- Body of a spring balancer that helps hold up a robot's lower arm. It rocks about 20° each way on two trunnions.
- Datum: the trunnion axis. The trunnions carry 40 x 80 x 18 ball bearings, whose outer rings belong in this part. The yoke's cheeks stand 139 mm either side of the middle.
- Front: a cover 260 mm across bolts on 215 mm ahead of the axis, with a 219.85 x 10 spigot and eight M10 screws on a 240 circle.
- Inside, springs 212 across push a 214 mm piston. Its back comes to 276 mm behind the axis.
- The springs push the cover forward with 9.8 to 22.5 kN; the trunnions hold it.
- A bridge passes 186 mm above the axis.
- For fitting, a screw from behind must push the piston forward against 9.8 kN. Afterwards that hole takes an M16 breather.
- The full balancer, about 85 kg, hangs from a crane.
- Factory dust and splashes; 300 a year.

At this volume a pattern pays, and ductile iron gives drum, bearing bosses and lifting eye in one piece. It is cast lying round a single core, then turned at the mouth and bored for the bearings.

The drum is 260 outside with an 8 mm wall. Load hardly matters there: 22,500 N / (π x 252 x 8) = 3.6 MPa. The cored bore of 244 clears the piston by 15 mm, so it stays rough. Only behind the bearings does it narrow, to 220 between two flats. They stay rough too: the springs pass them with 4 mm to spare, and the piston, when the drum is slid over it, with 3. Of the bore, only the 220 mm mouth is machined, 36 deep. Its ring is 20 mm thick and takes the M10 threads, each with 2.8 kN.

Conical swellings carry the bearings out to 136 mm, 3 short of the cheeks. The seats are 79.98, a press fit for the outer rings.

The back's inner face lies 282 behind the axis, 6 mm clear of the piston. A boss there gives the M16 thread 22 mm of metal. The lifting eye, 16 thick, reaches about 168 mm above the axis and passes under the bridge.

The model, in build123d:

```python
"""Balancer barrel.

The origin is the middle of the trunnion axis. x runs along that axis, y is up, and z points to the barrel's back, so UP below means rearward.
"""

import functools
import math
from typing import NamedTuple
from build123d import *

STOCK = 3                           # left on a casting wherever it is machined
WALL_DRAFT = 1
BALL_GRIP = 0.02
SLOT_PLAY = 1                       # at each end of a dowel's slot
LEAD = 1                            # lead-in chamfer of seats and shaft ends
PITCH = {3: 0.5, 4: 0.7, 5: 0.8, 6: 1, 8: 1.25, 10: 1.5, 12: 1.75, 16: 2}
UP, DOWN, EAST, WEST, NORTH, SOUTH = (Vector(v) for v in ((0, 0, 1), (0, 0, -1), (1, 0, 0), (-1, 0, 0), (0, 1, 0), (0, -1, 0)))
TRUNNION_BEARING = (40, 80, 18)
BARREL_RADIUS, BARREL_FRONT, BARREL_BACK, BARREL_WALL, BARREL_MOUTH, BARREL_BOSS = 130, -215, 290, 8, 220, 136
BARREL_CIRCLE = 240
JACK_BOSS = (44, 14)                                        # diameter, height; an M16 screw in it pushes the piston forward for fitting


def polar(radius, angles, about=(0, 0)):
    x, y = tuple(about)[:2]
    return [(x + radius * math.cos(math.radians(a)), y + radius * math.sin(math.radians(a))) for a in angles]


def circle_of(count, diameter, start=0, about=(0, 0)):
    return polar(diameter / 2, [start + 360 * k / count for k in range(count)], about)


def corners(width, height, about=(0, 0)):
    x, y = tuple(about)[:2]
    return [(x + i * width / 2, y + j * height / 2) for i in (-1, 1) for j in (-1, 1)]


def at_z(spots, z):
    return [Vector(*tuple(spot)[:2], z) for spot in spots]


class Cut(NamedTuple):
    """A machined feature at each of its spots. `out` points from the spot out of the metal."""
    kind: str
    spots: list
    out: Vector
    d: float
    depth: float = 0
    through: bool = False
    inner: float = 0        # a face's or a seat's hole
    over: float = 0         # how far the cut reaches out beyond its spot
    sink: tuple = ()        # counterbore: diameter, depth
    pitch: float = 0
    lead: float = 0
    spare: float = 2        # drilled beyond a plain blind hole's depth
    turn: float = 0         # of a pad or a slot, about `out`

    def seats(self, lift=0):
        """Where a screw's head, a plug or a dowel lies on each hole."""
        lift -= self.sink[1] if self.sink else 0
        return [Location(Plane(spot + self.out * lift, z_dir=self.out)) for spot in self.spots]

    @property
    def drill_depth(self):
        return self.depth if self.through else self.depth + (3 * self.pitch or self.spare)

    @property
    def drill(self):
        return round(self.d - {"tap": self.pitch, "ream": 0.2 if self.d < 13 else 0.5, "slot": 0.2}.get(self.kind, 0), 1)


def faced(spots, out, d, inner=0, over=STOCK):
    return Cut("face", spots, out, d, inner=inner, over=over)


def bored(spots, out, d, depth, through=False, inner=0, lead=LEAD, over=0):
    """A seat of grade 7."""
    return Cut("bore", spots, out, d, depth, through, inner, over, lead=lead)


def tapped(spots, out, thread, depth, through=False, pitch=0):
    return Cut("tap", spots, out, thread, depth, through, pitch=pitch or PITCH[thread])


def spun(points):
    with BuildSketch(Plane.XZ) as half:
        Polygon(*dict.fromkeys(points), align=None)
    return Solid.revolve(half.sketch.face(), 360, Axis.Z)


def cutter(cut):
    """The room that one feature takes, about z, with its mouth at z = 0."""
    r, top = cut.d / 2, cut.over + 0.5
    if cut.kind == "face":
        return spun([(0, 0), (r, 0), (r, top), (0, top)])
    if cut.kind == "pad":
        return Solid.extrude(Rot(0, 0, cut.turn) * oblong(cut.d, cut.depth, (0, 0), 10), UP * top)
    end = -cut.depth - 0.5 * cut.through
    if cut.kind == "slot":
        with BuildSketch(level(end)) as slot:
            SlotCenterToCenter(2 * SLOT_PLAY, cut.d, rotation=cut.turn)
        return Solid.extrude(slot.sketch.face(), UP * (top - end))
    if cut.sink:
        mouth = [(0, top), (cut.sink[0] / 2, top), (cut.sink[0] / 2, -cut.sink[1]), (r, -cut.sink[1])]
    elif cut.lead:
        mouth = [(0, top), (r + cut.lead, top), (r + cut.lead, 0), (r, -cut.lead)]
    else:
        mouth = [(0, top), (r, top)]
    if cut.through or cut.kind == "bore":
        return spun([*mouth, (r, end), (0, end)])
    core = cut.drill / 2
    return spun([*mouth, (r, end), (core, end), (core, -cut.drill_depth), (0, -cut.drill_depth - core / math.tan(math.radians(59)))])


def machine(cuts):
    """Takes the features out of the part that is being built: faces, then seats, then holes."""
    for kinds in (("face", "pad"), ("bore",), ("drill", "tap", "ream", "slot")):
        rooms = [(cutter(cut), cut) for cut in cuts.values() if cut.kind in kinds]
        if rooms:
            add([room.moved(Location(Plane(spot, z_dir=cut.out))) for room, cut in rooms for spot in cut.spots], mode=Mode.SUBTRACT)


def level(z):
    return Plane.XY.offset(z)


def rounded(*points):
    """A polygon of (x, y) or (x, y, corner radius)."""
    with BuildSketch() as outline:
        Polygon(*[p[:2] for p in points], align=None)
        for x, y, radius in (p for p in points if len(p) > 2):
            fillet(outline.vertices().sort_by_distance((x, y, 0))[0], radius)
    face = outline.sketch.face()
    return face if face.normal_at().Z > 0 else -face


def post(foot, way, d, length, mode=Mode.ADD):
    """A round boss, added to the part that is being built."""
    add(Solid.make_cylinder(d / 2, length, Plane(Vector(foot), z_dir=way)), mode=mode)


def lean(height):
    """What the draft takes from a wall."""
    return height * math.tan(math.radians(WALL_DRAFT))


def oblong(width, height, about, radius):
    return rounded(*[(*corners(width, height, about)[k], radius) for k in (0, 2, 3, 1)])


def roof(z, side):
    """Drafts one end of the part that is being built, from a parting at x = 0."""
    for out in (WEST, EAST):
        split(bisect_by=Plane(UP * z, z_dir=side + out * lean(1)), keep=Keep.BOTTOM)


BARREL_CUTS = {
    "mouth face": faced([UP * BARREL_FRONT], DOWN, 2 * BARREL_RADIUS + 4, BARREL_MOUTH),
    "mouth": bored([UP * BARREL_FRONT], DOWN, BARREL_MOUTH, 36, True),
    **{f"{name} bearing seat": bored([out * BARREL_BOSS], out, TRUNNION_BEARING[1] - BALL_GRIP, TRUNNION_BEARING[2], inner=62)
       for name, out in (("near", WEST), ("far", EAST))},
    "cover screws": tapped(at_z(circle_of(8, BARREL_CIRCLE, 22.5), BARREL_FRONT), DOWN, 10, 23),
    "jack hole": tapped([UP * (BARREL_BACK + JACK_BOSS[1])], UP, 16, BARREL_WALL + JACK_BOSS[1], True),
}


@functools.cache
def barrel_casting():
    inside, front = BARREL_RADIUS - BARREL_WALL, BARREL_FRONT - STOCK
    with BuildPart() as room:
        with BuildSketch(Plane.XZ):
            add(rounded((0, front), (BARREL_MOUTH / 2 - STOCK, front), (BARREL_MOUTH / 2 - STOCK, BARREL_FRONT + 32), (inside, BARREL_FRONT + 55),
                        (inside, BARREL_BACK - BARREL_WALL, 12), (0, BARREL_BACK - BARREL_WALL)))
        revolve(axis=Axis.Z)
        for out in (WEST, EAST):
            post(out * (BARREL_MOUTH / 2), out, 110, 20, Mode.SUBTRACT)
    with BuildPart() as barrel:
        post(UP * front, UP, 2 * BARREL_RADIUS, BARREL_BACK - front + 3)
        roof(BARREL_BACK + 2, UP)
        fillet([edge for edge in barrel.edges().filter_by(GeomType.LINE, reverse=True) if edge.center().Z > 0], 20)
        post(UP * BARREL_BACK, UP, *JACK_BOSS)
        for out in (WEST, EAST):                            # swellings round the trunnion bearings
            add(spun([(0, 70), (104, 70), (92, 104), (56, BARREL_BOSS), (0, BARREL_BOSS)]).moved(Location(Plane((0, 0, 0), z_dir=out))))
        with BuildSketch(Plane.YZ.offset(-8)):              # lifting eye
            add(rounded((BARREL_RADIUS - 4, -38), (BARREL_RADIUS + 46, 8, 18), (BARREL_RADIUS - 4, 62)))
            with Locations((BARREL_RADIUS + 16, 10)):
                Circle(8, mode=Mode.SUBTRACT)
        extrude(amount=16)
        add(room.part, mode=Mode.SUBTRACT)
        for out in (WEST, EAST):                            # the inner rings run clear of the seats' floors
            floor = BARREL_BOSS - TRUNNION_BEARING[2]
            add(spun([(0, floor - 2), (30.5, floor - 2), (31, floor + STOCK), (36, floor + STOCK), (37, BARREL_BOSS), (0, BARREL_BOSS)])
                .moved(Location(Plane((0, 0, 0), z_dir=out))), mode=Mode.SUBTRACT)
    return barrel.part


with BuildPart() as barrel:
    add(barrel_casting())
    machine(BARREL_CUTS)

result = barrel.part
```
